A lifting rope pulls a carriage up with 137 N, and its end must be held away from the carriage's flat aluminium bar. The rope's axis runs 14 mm from the bar's face, over an M5 thread that goes through the 15 mm bar. The rope ends in an eye 5 mm thick and 16 mm across with a 7.2 mm hole. A sliding sleeve stands 12.5 mm from the thread's axis, and the eye must not rattle or work loose indoors over years of use. One per stand, 150 a year.

This is a spacer that also centres the eye. It is turned from free-cutting steel bar, 12 mm across, which clears the sleeve by 6.5 mm, and zinc plated. The body is 11.5 mm long: 14 mm less half the eye's thickness, so the rope hangs exactly in its line.

A 7 mm neck enters the eye's hole and takes the pull, so the screw's thread does not. The neck is 4.5 mm long and the eye 5 mm thick; the M5 screw and its washer therefore clamp the eye instead of bottoming on the neck, and it cannot rattle. The bore is 5.3 mm.

The rope tries to tip the anchor with 137 N x 14 mm = 1.9 N m. At 5 kN of preload, the 12 mm foot resists about 5 kN x 6 mm = 30 N m before it tips over.

CAD program (OpenSCAD, mm):

```openscad
// Rope anchor.

$fn = 96;

flat_y = 14;  // from the rope's axis to the bar's face
eye_t = 5;
anchor_d = 12;
anchor_bore = 5.3;
anchor_edge = 0.3;
anchor_neck = 7;
anchor_neck_l = 4.5;  // shorter than the eye is thick, so that the screw clamps it
anchor_l = flat_y - eye_t / 2 + anchor_neck_l;

module anchor() {
    rotate_extrude()
        polygon([
            [anchor_bore / 2, 0],
            [anchor_d / 2 - anchor_edge, 0],
            [anchor_d / 2, anchor_edge],
            [anchor_d / 2, anchor_l - anchor_neck_l],
            [anchor_neck / 2, anchor_l - anchor_neck_l],
            [anchor_neck / 2, anchor_l - anchor_edge],
            [anchor_neck / 2 - anchor_edge, anchor_l],
            [anchor_bore / 2, anchor_l]
        ]);
}

anchor();
```
